Operators switch a 250 A breaker with a handle that sits on a live steel fork and must keep the cover's opening shut wherever it stands. Measured in mm from the fork's pivot, the fork's flat top is at radius 41 and 17 deep along the swing; a spring pin 22 long lies across its middle, with hooks 7.8 to each side that reach radius 45.6 and take 8.3 along the swing. The cover has a curved vault, 22.3 wide at radius 48.4, an opening 15.4 wide from -9° to 30° off upright, and an outer face 52 above the pivot, while the fork swings from -4.1° to 24°, a hand may push 120 N at the grip's end, nothing may pass 81 above the pivot, and 100,000 are made a year.

People touch this part while the fork under it may be live, so it is injection moulded in flame-retardant, glass-filled polyamide.

A curved skirt, 2 mm thick with its outside at radius 48, runs 0.4 under the vault. The opening spans 39° and the swing adds 28°, so the skirt needs 67° and has 69°. At 21.4 wide it also overlaps the 15.4 opening on both sides. The vault in turn holds the handle down on the fork, without a screw.

Two walls reach 2 mm down over the fork's edges with 0.2 play in all. Four short ribs stand on the fork's top outside the middle 11 mm, so the pin and hooks lie free between them.

The grip ends at radius 67.6, 15.6 above the cover's face when upright. It is cored from below to walls of about 2.2 mm, which avoids sink marks. At its root, 120 N x 19.6 mm / 107 mm³ gives about 22 MPa.

The model, in CadQuery:

```python
"""Handle."""

import math

import cadquery as cq

DRAFT = 0.5
FORK_H = 41
FORK_W = 17
SKIRT_R, SKIRT_W, SKIRT_ANGLE, GRIP_R = 48, 21.4, 34.5, 67.6


def level(z):
    """A horizontal workplane at the given height."""
    return cq.Workplane("XY", origin=(0, 0, z))


# socket on the fork
socket = (
    level(SKIRT_R - 1.5)
    .rect(SKIRT_W - 3, FORK_W + 4.4)
    .extrude(FORK_H - 2 - (SKIRT_R - 1.5), taper=DRAFT)
)

# it stands on four ribs, clear of the springs' pin and hooks
rib_h = SKIRT_R - 1.5 - FORK_H
socket = (
    socket
    .cut(level(FORK_H).rarray(10, 1, 3, 1).rect(8.4, FORK_W + 0.2).extrude(rib_h, taper=DRAFT))
    .cut(level(FORK_H).rect(SKIRT_W, FORK_W - 6).extrude(rib_h, taper=DRAFT))
    .cut(cq.Workplane("XY").box(SKIRT_W, FORK_W + 0.2, 2 * FORK_H))
)

s, c = math.sin(math.radians(SKIRT_ANGLE)), math.cos(math.radians(SKIRT_ANGLE))
inner_r = SKIRT_R - 2
skirt = (
    cq.Workplane("YZ")
    .moveTo(-SKIRT_R * s, SKIRT_R * c)
    .threePointArc((0, SKIRT_R), (SKIRT_R * s, SKIRT_R * c))
    .lineTo(inner_r * s, inner_r * c)
    .threePointArc((0, inner_r), (-inner_r * s, inner_r * c))
    .close()
    .extrude(SKIRT_W / 2, both=True)
)

grip = (
    level(SKIRT_R - 1.5)
    .rect(12.6, 7.5)
    .extrude(GRIP_R - (SKIRT_R - 1.5), taper=1.5)
    .edges(">Z and |Y")
    .fillet(3)
    .edges("not(|Y or <Z)")
    .fillet(0.9)
)

handle = (
    socket.union(skirt)
    .union(grip)
    .edges(cq.selectors.BoxSelector((-7, -4.5, SKIRT_R - 1), (7, 4.5, SKIRT_R + 0.1)))
    .fillet(0.8)
)

# coring
coring = (
    level(SKIRT_R - 3)
    .placeSketch(cq.Sketch().rect(8, 3.2).vertices().fillet(1))
    .extrude(GRIP_R - SKIRT_R, taper=1.5)
)

result = handle.cut(coring)
```
